What touches the ground when our quadcopter lands is a soft sleeve on the skid. It should soften the blow and grip on wet grass.

The skid is a straight tube, 7.95 mm outside. Along it, from its middle, a plastic tee ends at 19 mm and an end cap begins at 131 mm; the sleeve fills the space between. The tee's barrel is 11.5 mm in diameter and the cap 10 mm, and neither should reach the ground before the sleeve does. Nothing else is near.

A hard landing puts 28 N on one sleeve. It must stay in place without glue, since crews replace worn ones in the field by hand. 1,600 a year.

Foam tube, cut to length, gives the cushion with no mould. The sleeve is 112 mm long, so tee and cap hold it at both ends.

It is 17 mm outside. The foam can then crush by (17 - 11.5) / 2 = 2.75 mm before the tee's barrel meets flat ground. How far 28 N crushes it depends on the foam's grade and has to be tested.

The bore is 7 mm on a 7.95 mm tube. The stretch of almost 1 mm holds the sleeve by friction, so it needs no glue and still pulls off by hand. The wall is 5 mm before it is stretched.

Seven grooves, 3 mm wide and 1 mm deep, run round the outside at 14 mm pitch.

The model, in CadQuery:

```python
"""Foam sleeve. z runs along the skid; z = 0 is the end at the tee, 19 mm from the skid's middle."""

import cadquery as cq

FOAM_D, FOAM_BANDS, FOAM_PITCH, GROOVE_W, GROOVE_DEPTH = 17, 8, 14, 3, 1
FOAM_BORE = 7  # stretched over the skid
FOAM_L = FOAM_BANDS * FOAM_PITCH

grooves = (
    cq.Workplane("XZ")
    .pushPoints([(FOAM_D / 2, k * FOAM_PITCH) for k in range(1, FOAM_BANDS)])
    .rect(2 * GROOVE_DEPTH, GROOVE_W)
    .revolve(360, (0, 0, 0), (0, 1, 0))
)

sleeve = (
    cq.Workplane("XY")
    .circle(FOAM_D / 2)
    .circle(FOAM_BORE / 2)
    .extrude(FOAM_L)
    .cut(grooves)
)

result = sleeve
```
